The front end of a removable canopy is held down by a pair of disc magnets, 10 mm across and 3 mm thick. One is fixed in the deck and stands 1 mm proud of it. Your part carries the other in the canopy, and should also bring the canopy's nose back to the same place each time.

Take the deck's top as zero height and the magnet's axis as centre. The upper magnet's lower face belongs at 1.1 mm. The canopy's inner face is about 16 mm up on the axis and rises toward the rear by nearly 1 in 2. There is free room for 15 mm all round. The magnets pull about 18 N; suction and weight on the canopy are about 5 N. Make 60 a year.

The part fills the space between a sloping, curved roof and a flat deck, so I print it in PA12 with its top shaped to the canopy's inner face. The whole top is then a bonding face for the 18 N pull.

It is 16 mm long and 18 mm wide, which leaves 3 to 4 mm of wall round the magnet. The pocket is 10.2 mm across, 0.1 mm clear all round for glue, and 4 mm deep from the underside. The magnet takes the upper 3 mm. The last millimetre stays empty, and the deck's magnet enters it by 0.9 mm. That makes the pocket's rim the locator, so no separate pin is needed. The underside stops 0.1 mm above the deck.

The part in build123d (millimetres):

```python
"""Canopy block. Bonded in the canopy's nose; its magnet pulls on the one in the deck.

x runs aft and z up. The brief's zero, the deck's top on the magnet's axis, lies at x = -380, y = 0, z = 408.
"""

import math
from functools import cache
from build123d import *

BOND = 0.1  # glue line between cut or printed faces
SKIN_BOND = 0.18  # glue line on the free side and the rim of a formed skin
NOSE_X = -484
POD_END = 334
POD = ((-450, 27, 329, 388, 354), (-420, 38, 323, 406, 360), (-364, 54, 316, 432, 369), (-264, 70, 312, 462, 380), (-144, 80, 310, 475, 387), (-4, 88, 310, 467, 390),
       (116, 92, 310, 453, 391), (216, 94, 324, 434, 392), (276, 85, 349, 429, 397), (314, 66, 370, 427, 401), (POD_END, 45, 380, 426, 403))
POD_FULLNESS = (2.35, 3.1)  # above and below the widest line; 2 is an ellipse
POD_SKIN = 1.2
SEAM_Z = 408
MAGNET_X, MAGNET_D, MAGNET_H, MAGNET_PROUD = -380, 10, 3, 1  # about 18 N against 5 N of suction and weight; the deck's magnet also centres the canopy
DECK_TOP = SEAM_Z
sin = lambda degrees: math.sin(math.radians(degrees))
cos = lambda degrees: math.cos(math.radians(degrees))
BASED = (Align.CENTER, Align.CENTER, Align.MIN)


def block(xs, ys, zs, mode=Mode.ADD):
    """A box between the given limits."""
    with Locations((min(xs), min(ys), min(zs))):
        Box(abs(xs[1] - xs[0]), abs(ys[1] - ys[0]), abs(zs[1] - zs[0]), align=Align.MIN, mode=mode)


def post(d, z0, z1, mode=Mode.ADD):
    """A cylinder on the local z axis."""
    with Locations((0, 0, min(z0, z1))):
        Cylinder(d / 2, abs(z1 - z0), align=BASED, mode=mode)


def curve(points, closed=False):
    return Edge.make_spline([Vector(p) for p in points], periodic=closed, parameters=list(range(len(points) + closed)))


def oval(x, half, bottom, top, mid, fullness=(2, 2)):
    """A body's section across x."""
    points = []
    for k in range(24):
        across, up = sin(15 * k), -cos(15 * k)
        n = 2 + (fullness[up < 0] - 2) * abs(across) ** 0.7  # round at crown and keel, for draft
        r = (abs(across) ** n + abs(up) ** n) ** (-1 / n)
        points.append((x, half * r * across, mid + (top - mid if up > 0 else mid - bottom) * r * up))
    return Face(Wire([curve(points, closed=True)]))


def faired(rows, count):
    """Rows at even steps along curves that pass through the given ones and never overshoot them."""
    steps = [math.hypot(b[0] - a[0], max(abs(v - u) for u, v in zip(a[1:], b[1:]))) ** 0.5 for a, b in zip(rows, rows[1:])]
    rates = [[(v - u) / h for u, v in zip(a, b)] for a, b, h in zip(rows, rows[1:], steps)]
    slopes = [rates[0], *([2 * p * q / (p + q) if p * q > 0 else 0 for p, q in zip(a, b)] for a, b in zip(rates, rates[1:])), rates[-1]]
    out = []
    for i in range(count):
        s, k = i * sum(steps) / (count - 1), 0
        while k < len(steps) - 1 and s > steps[k]:
            s, k = s - steps[k], k + 1
        t, h = s / steps[k], steps[k]
        out.append([(1 + 2 * t) * (1 - t) ** 2 * a + t * (1 - t) ** 2 * h * p + t * t * (3 - 2 * t) * b + t * t * (t - 1) * h * q for a, b, p, q in zip(rows[k], rows[k + 1], slopes[k], slopes[k + 1])])
    return out


def inset_rows(rows, wall):
    """The same rows one wall further in."""
    out = []
    for k, row in enumerate(rows):
        a, b = rows[max(k - 1, 0)], rows[min(k + 1, len(rows) - 1)]
        step = [wall * math.hypot(1, (b[i] - a[i]) / (b[0] - a[0])) for i in (1, 2, 3)]
        out.append((row[0], row[1] - step[0], row[2] + step[1], row[3] - step[2], row[4]))
    return out


def lofted(rows, count=14, fullness=(2, 2), ahead=()):
    with BuildPart() as part:
        loft([oval(*row, fullness) for row in (*ahead, *faired(rows, count))])
    return part.part


@cache
def pod_body(inset=0):
    """The pod's outside, or the room that lies inset within it."""
    rows = inset_rows(POD, inset)
    x, half, bottom, top, mid = rows[0]
    tip = NOSE_X + inset
    nose = []
    for share in (0.1, 0.2, 0.3, 0.42, 0.55, 0.7, 0.85):
        run = share**2 * (0.75 + share / 4)
        line = mid - 7 * (1 - run)
        nose.append((tip + (x - tip) * run, half * share, line - (mid - bottom) * share, line + (top - mid) * share, line))
    return lofted(rows, 32, POD_FULLNESS, nose)


def pod_room():
    return pod_body(POD_SKIN + SKIN_BOND)


with BuildPart() as part:
    add(pod_room())
    block((MAGNET_X - 8, MAGNET_X + 8), (-9, 9), (DECK_TOP + BOND, 500), Mode.INTERSECT)
    with Locations((MAGNET_X, 0, DECK_TOP)):
        post(MAGNET_D + 2 * BOND, 0, MAGNET_PROUD + MAGNET_H + BOND, Mode.SUBTRACT)

result = part.part
```
